This trim closes the gap between a mobile robot's body and its sprung drive wheel, and comes off first for service.

Datum: x outward from the robot's middle, y along travel from the axle, z from the ground, in mm.

- Wheel: 160 diameter, x 252 to 290, axle at z = 80. A cap of 150 diameter reaches x = 293. Travel is 10 down and 5 up, or 7 up with the stop squeezed hard.
- Body opening: radius 105.8 round the axle; below, its sides lean out 3 degrees to z = 51. A hood of radius 105 ends at x = 269.
- Fixing: a steel plate, top at z = 145, with M4 threads at (253, ±73), reached from above.
- It must pull off sideways without loose screws.
- Room: out to x = 300.
- Serves both sides; 1,000 a year.

One piece for left and right halves the tooling, so the arch is symmetrical fore and aft. It is injection moulded in ABS, coloured through.

The outside tapers from R105 at x = 270 to R100 at x = 292 and ends in a 3 mm front lip with an 86 mm opening radius. With the wheel 5 up, the tread's top stands at z = 165 and the opening's at 166. For the hard stop, 2 higher, the lip is relieved 1.5 mm on its inside, so the tread can pass behind it.

The legs lean out 3 degrees with the body opening. That slope serves the body's mould, which opens along z; the arch's own opens along x, where the slope gives no draft. Parallel to that pull, the legs' feet, the lip's opening edge and the sides of the tabs' slots would drag in the mould, so all have 1 degree, which opens toward the body. The feet stand at z = 51 in front and rise 0.4 mm over their 22 mm; the slots widen toward their mouths.

Two tabs, about 2.5 mm thick, lie on the steel plate. Their slots open inward: slacken both screws and the arch pulls straight out. A shallow groove marks the crown. It is 1 mm deep, and on the lip's front it ends at z = 170, above the relief. Run on down to the opening, it would leave only 0.5 mm of ABS at the edge, too thin to mould soundly; so the edge keeps 1.5 mm.

The model, in build123d:

```python
"""Wheel arch."""

import math
from build123d import *

UP = (0, 0, 1)
RIGHT = (1, 0, 0)
LOW = (Align.CENTER, Align.CENTER, Align.MIN)
CLEAR = {3: 3.4, 4: 4.5, 5: 5.5, 6: 6.6, 8: 9, 10: 11}  # ISO 273 clearance holes
CLEARANCE, FLOOR_T = 25, 10
FLOOR_Z = CLEARANCE + FLOOR_T
WHEEL_D = 160
AXLE_Z = WHEEL_D / 2
LUG_TOP = 4
ROD_L = 100
ROD_TOP = FLOOR_Z + ROD_L
CARRIER_L = 80
CARRIER_FLANGE_T = 8
TOP_PLATE_T = 10
PLATE_TOP = ROD_TOP + TOP_PLATE_T
SKIRT_Z = 51
ROOT_R = 1.2
SHUT_OFF = 3  # lean of the legs in degrees, as of the body opening's sides
COVER_T = 3
ARCH_R, ARCH_LIP_R, ARCH_GAP_R, ARCH_KNEE_X, ARCH_X = 105, 100, 86, 270, 292
ARCH_SEAM = (1.8, 1, 170)  # width and depth, at the crown, and the height where it ends, above the relief
ARCH_SCREW_X, ARCH_SCREW_Y, ARCH_TAB_T = 253, 73, 2.5
ARCH_RELIEF = (1.5, 79, 82)  # depth, and least and greatest radius; inside the lip, for the tread at the top of its travel
ARCH_DRAFT = math.tan(math.radians(1))  # for faces along x, the way the mould opens
ARCH_EASE = ARCH_DRAFT * (ARCH_X - ARCH_KNEE_X)  # that draft from the front back to the knee


def at(point, way=UP, x=None):
    """A place whose z points that way."""
    return Plane(point, x_dir=x, z_dir=way).location


CARRIER_HIGH = (CARRIER_FLANGE_T + CARRIER_L) / 2


def arch(radius, x, low=SKIRT_Z):
    """The wheel arch's outline. Its legs lean out instead of following the wheel"""
    lean = math.radians(SHUT_OFF)
    y, z = radius * math.cos(lean), AXLE_Z + radius * math.sin(lean)
    foot = y + (z - low) * math.tan(lean)
    with BuildSketch(Plane.YZ.offset(x)) as outline:
        with BuildLine():
            ThreePointArc((y, z), (0, AXLE_Z + radius), (-y, z))
            Polyline((-y, z), (-foot, low), (foot, low), (y, z))
        make_face()
    return outline.sketch


def arch_cone(inset):
    with BuildPart() as cone:
        loft([arch(ARCH_R - inset, ARCH_KNEE_X, SKIRT_Z + ARCH_EASE), arch(ARCH_LIP_R - inset, ARCH_X - inset)], ruled=True)
    return cone.part


def arch_skin():
    width, depth, end = ARCH_SEAM
    with BuildPart() as seam:
        with BuildSketch(Plane.XY.offset(AXLE_Z + ARCH_GAP_R - 2)):
            Polygon((ARCH_KNEE_X, 0.25 - width / 2), (ARCH_X, -width / 2), (ARCH_X, width / 2), (ARCH_KNEE_X, width / 2 - 0.25))
        extrude(amount=ARCH_R - ARCH_GAP_R + 4)
        split(bisect_by=Plane((ARCH_X, 0, end), z_dir=(ARCH_DRAFT, 0, 1)))  # keeps what lies above
        add(arch_cone(depth), mode=Mode.SUBTRACT)
    with BuildPart() as skin:
        add(arch_cone(0))
        add(seam.part, mode=Mode.SUBTRACT)
    return skin.part


def arch_tabs():
    tip = ARCH_SCREW_X - 6
    with BuildPart() as tabs:
        with BuildSketch(Plane.XZ):
            Polygon((tip, PLATE_TOP + 0.1), (ARCH_X, PLATE_TOP - 0.3), (ARCH_X, PLATE_TOP + ARCH_TAB_T + 0.3), (tip, PLATE_TOP + ARCH_TAB_T - 0.1))
        extrude(amount=ARCH_R, both=True)
        with BuildSketch():
            Polygon((tip, ARCH_SCREW_Y - 7), (ARCH_X - 2, ARCH_SCREW_Y - 12), (ARCH_X - 2, ARCH_SCREW_Y + 0.5), (ARCH_KNEE_X, ARCH_SCREW_Y + 6.5), (tip, ARCH_SCREW_Y + 6))
            with Locations((tip, ARCH_SCREW_Y)):
                SlotCenterToCenter(12, CLEAR[4], mode=Mode.SUBTRACT)
                half, mouth = CLEAR[4] / 2, CLEAR[4] / 2 + 12 * ARCH_DRAFT
                Polygon((-6, -mouth), (6, -half), (6, half), (-6, mouth), mode=Mode.SUBTRACT)  # widens the slot toward its mouth
            mirror(about=Plane.XZ)
        extrude(amount=200, mode=Mode.INTERSECT)
    return tabs.part


def arch_room():
    depth, narrow, wide = ARCH_RELIEF
    with BuildPart() as room:
        loft([arch(ARCH_R - 3.6, ARCH_KNEE_X, 0), arch(ARCH_LIP_R - 2.4, ARCH_X - COVER_T, 0)], ruled=True)
        add(arch_tabs(), mode=Mode.SUBTRACT)
        roots = room.edges(Select.NEW).filter_by(lambda e: ARCH_KNEE_X + 1 < e.center().X < ARCH_X - COVER_T - 1)
        fillet(room.faces().sort_by(Axis.X)[-1].edges().sort_by(Axis.Z)[1:] + roots, ROOT_R)
        with Locations(at((ARCH_X - COVER_T, 0, ROD_TOP - CARRIER_HIGH - LUG_TOP), RIGHT)):  # on the wheel's axis at the hard stop, 7 up
            Cone(wide, narrow, depth, align=LOW)
    return room.part


with BuildPart() as trim:
    add(arch_skin())
    add(arch_room(), mode=Mode.SUBTRACT)
    loft([arch(ARCH_GAP_R + ARCH_EASE, ARCH_KNEE_X, 40), arch(ARCH_GAP_R, ARCH_X, 40)], ruled=True, mode=Mode.SUBTRACT)  # the lip's opening
    add(arch_tabs())

result = trim.part
```
